A sight box on a robot's tool mount holds a camera and rangefinder module. We need its lid, and the module is to come out with the lid for service.

Datum is one corner of the box, which measures 157 × 79 mm. Its opening runs from 6 to 153 mm and from 4 to 75 mm, with 16 mm corners. M3 threads, 8 mm deep, stand at (6, 6), (151, 6), (6, 73) and (151, 73). The module weighs 160 g and gives off 6 W. Its flat side lies against the lid and has two M3 threads, 8 mm deep, at (95, 39.5) and (135, 39.5); there its lenses meet the box's window.

Expect rain, hosing and shocks of 10 g. Sealant closes the joint. Forty robots a year.

Because the module hangs on the lid, the lid also sets where the lenses point. One flat plate with all six holes cut in the same laser run puts the module in its place on the box. The screws have 0.2 mm of play to each side, which still lets the module turn by 0.6° on the lid, and the lid by 0.1° on the box. So the module is squared to the plate's edge, and the plate set flush with the box, before their screws are tightened.

The plate is 157 × 79 mm, flush with the box, with 3 mm corners. This leaves at least 4 mm of land round the opening for the sealant. The screws sit in the corners, where the opening's 16 mm radii leave the most metal.

Shock asks little: 0.16 kg at 10 g is 16 N. So 2 mm of 6061-T6 is enough, and an M3 × 8 screw still reaches 6 mm into its thread. Aluminium also carries the module's 6 W out to the air and into the box.

All six holes are 3.4 mm. The module's two open into the box, inside the sealed joint, so sealant goes under the heads of their screws too. The plate is anodised black.

The model, in build123d:

```python
"""Sight lid. It stands upright: the brief's datum corner is at x = 35, z = 26, and the face at y = 110 lies on the box."""

import math
from build123d import *

def grid(us, vs, at=(0, 0)):
    return [(at[0] + u, at[1] + v) for u in us for v in vs]


CLEAR = {3: 3.4, 4: 4.5, 5: 5.5, 6: 6.6, 8: 9, 10: 11, 16: 16.5, 20: 20.5}
ORIGIN = [(0, 0)]
SIGHT_X, SIGHT_Y, SIGHT_Z = (35, 192), (110, 152), (26, 105)
SIGHT_LID_SCREWS, SIGHT_MODULE_SCREWS = grid((41, 186), (32, 99)), grid((130, 170), (65.5,))


def outline(points):
    """A face through corners (u, v) or (u, v, radius)."""
    corners = []
    for before, here, after in zip([points[-1], *points], points, [*points[1:], points[0]]):
        p = Vector(*here[:2])
        a, b = (Vector(*before[:2]) - p).normalized(), (Vector(*after[:2]) - p).normalized()
        radius, half = here[2] if len(here) > 2 else 0, math.radians(a.get_angle(b)) / 2
        reach = radius / math.tan(half)
        corners.append((p + a * reach, p + (a + b).normalized() * (radius / math.sin(half) - radius), p + b * reach) if radius else (p,))
    return closed(corners)


def closed(arcs):
    """A face, looking up, bounded by three-point arcs or plain corners and the lines between them."""
    edges = []
    for here, after in zip(arcs, [*arcs[1:], arcs[0]]):
        if len(here) == 3:
            edges.append(Edge.make_three_point_arc(*here))
        if (Vector(here[-1]) - Vector(after[0])).length > 1e-6:
            edges.append(Edge.make_line(here[-1], after[0]))
    face = Face(Wire(edges))
    return face if face.normal_at().Z > 0 else -face


def rect(u0, u1, v0, v1, radius=0):
    return outline([(u0, v0, radius), (u1, v0, radius), (u1, v1, radius), (u0, v1, radius)])


def across(axis, height):
    """The sketch plane square to an axis; its (u, v) are (y, z), (x, z) or (x, y)."""
    return {"X": Plane.YZ.offset(height), "Y": Plane.XZ.offset(-height), "Z": Plane.XY.offset(height)}[axis]


def way(axis, sign=1):
    return Vector(*(math.copysign(axis == a, sign) for a in "XYZ"))


def pad(faces, start, end, axis="Z", mode=Mode.ADD):
    faces = faces if isinstance(faces, list) else [faces]
    extrude([across(axis, start) * face for face in faces], amount=abs(end - start), dir=way(axis, end - start), mode=mode)


def boss(diameter, start, end, at=ORIGIN, axis="Z", mode=Mode.ADD):
    pad([Pos(*p) * Face(Wire.make_circle(diameter / 2)) for p in at], start, end, axis, mode)


def hole(diameter, start, end, at=ORIGIN, axis="Z"):
    boss(diameter, start, end, at, axis, Mode.SUBTRACT)


with BuildPart() as piece:
    pad(rect(*SIGHT_X, *SIGHT_Z, 3), SIGHT_Y[0] - 2, SIGHT_Y[0], "Y")
    hole(CLEAR[3], SIGHT_Y[0] - 2, SIGHT_Y[0], SIGHT_LID_SCREWS + SIGHT_MODULE_SCREWS, "Y")

result = piece.part
```
